Two of a drone's six arms never fold. Each is pinned near its inner end, and this part holds it a second time, 29.5 mm farther out, between two hub plates.

Requirements, measured from the tube's axis at that place:
- Arm: round tube, 16 mm outside.
- Plates: inner faces 11 mm above and below the axis.
- Lower plate: two 3.1 mm holes, 3.5 mm to each side of the axis, to locate the part. The plate is 2 mm thick.
- Both plates: 2.4 mm holes for 2.2 mm tapping screws, 10.8 and 15.8 mm to one side.
- Room along the tube: 8.5 mm each way, between a plate window and the rim.
- Load: 20 N of thrust, 283 mm beyond the pin, arrives here as 192 N upward. A knock of 15 N at the same distance pushes sideways with 144 N.
- Outdoor use; 6,000 a year.

Since this arm never swings, the holder can close all round the tube. That takes the upward and sideways loads without a latch. I mould it in PA6-GF30, drawn along the tube's axis, with slides for the top and bottom faces.

The bore is 16.1 mm, a close fit, with chamfered ends. The body is 14 mm long and has a 2.45 mm wall at its sides. Flats 12 mm wide reach both plates, so 192 N spreads over 12 x 14 mm, about 1.1 MPa.

Two 3 mm pegs, 1.8 mm long, locate it and stay inside the 2 mm plate. All the screws stand on one side, in a boss 4.5 mm wide that runs from plate to plate. Each has a 1.7 mm pilot hole 7 mm deep. A 5 x 6 mm window through the boss takes out the thick middle between the upper and lower pilots and leaves 1 mm under each.

The model, in CadQuery:

```python
"""Arm ring."""

import cadquery as cq

PILOT = 1.7  # for 2.2 mm tapping screws
LEAD_IN = 0.3
SNUG = 0.1
HUB_GAP = 22
TUBE_D = 16
CLIP_SCREWS = (10.8, 15.8)
CLIP_W = 14
CLIP_BACK = 2.5
CLIP_BOSS_D, CLIP_PILOT_L = 4.5, 7
PEG_D = 3
PEG_L = 1.8
RING_PEGS = (-3.5, 3.5)
RING_FLAT = 6  # half the width of the ring's flats
RING_WINDOW = (5, 6, 1)  # width, height, corner


def pegs(offsets):
    """The pegs that locate the ring on the lower plate."""
    return (
        cq.Workplane("XY")
        .workplane(offset=-HUB_GAP / 2)
        .pushPoints([(0, y) for y in offsets])
        .circle(PEG_D / 2)
        .extrude(-PEG_L)
        .faces("<Z")
        .edges()
        .chamfer(LEAD_IN)
    )


# Holds a side arm for good: closed all round the tube, pegged and screwed between the plates
h, back = HUB_GAP / 2, TUBE_D / 2 + CLIP_BACK
flats = cq.Workplane("XY").box(CLIP_W, 2 * RING_FLAT, HUB_GAP)
boss = (
    cq.Workplane("XY")
    .center(0, CLIP_SCREWS[1] / 2)
    .slot2D(CLIP_SCREWS[1] + CLIP_BOSS_D, CLIP_BOSS_D, 90)
    .extrude(h, both=True)
)
bore = cq.Workplane("YZ").circle((TUBE_D + SNUG) / 2).extrude(CLIP_W, both=True)
window = (
    cq.Workplane("XY")
    .box(2 * CLIP_W, RING_WINDOW[0], RING_WINDOW[1])
    .edges("|X")
    .fillet(RING_WINDOW[2])
    .translate((0, back + RING_WINDOW[0] / 2, 0))
)
pilots = (
    cq.Workplane("XY")
    .workplane(offset=h)
    .pushPoints([(0, y) for y in CLIP_SCREWS])
    .circle(PILOT / 2)
    .extrude(-CLIP_PILOT_L)
)

ring = (
    cq.Workplane("YZ")
    .circle(back)
    .extrude(CLIP_W / 2, both=True)
    .union(flats)
    .union(boss)
    .union(pegs(RING_PEGS))
    .cut(bore)
    .cut(window)
    .faces("<X or >X")
    .edges(cq.selectors.RadiusNthSelector(0))
    .chamfer(LEAD_IN)
    .cut(pilots)
    .cut(pilots.mirror("XY"))
)

result = ring
```
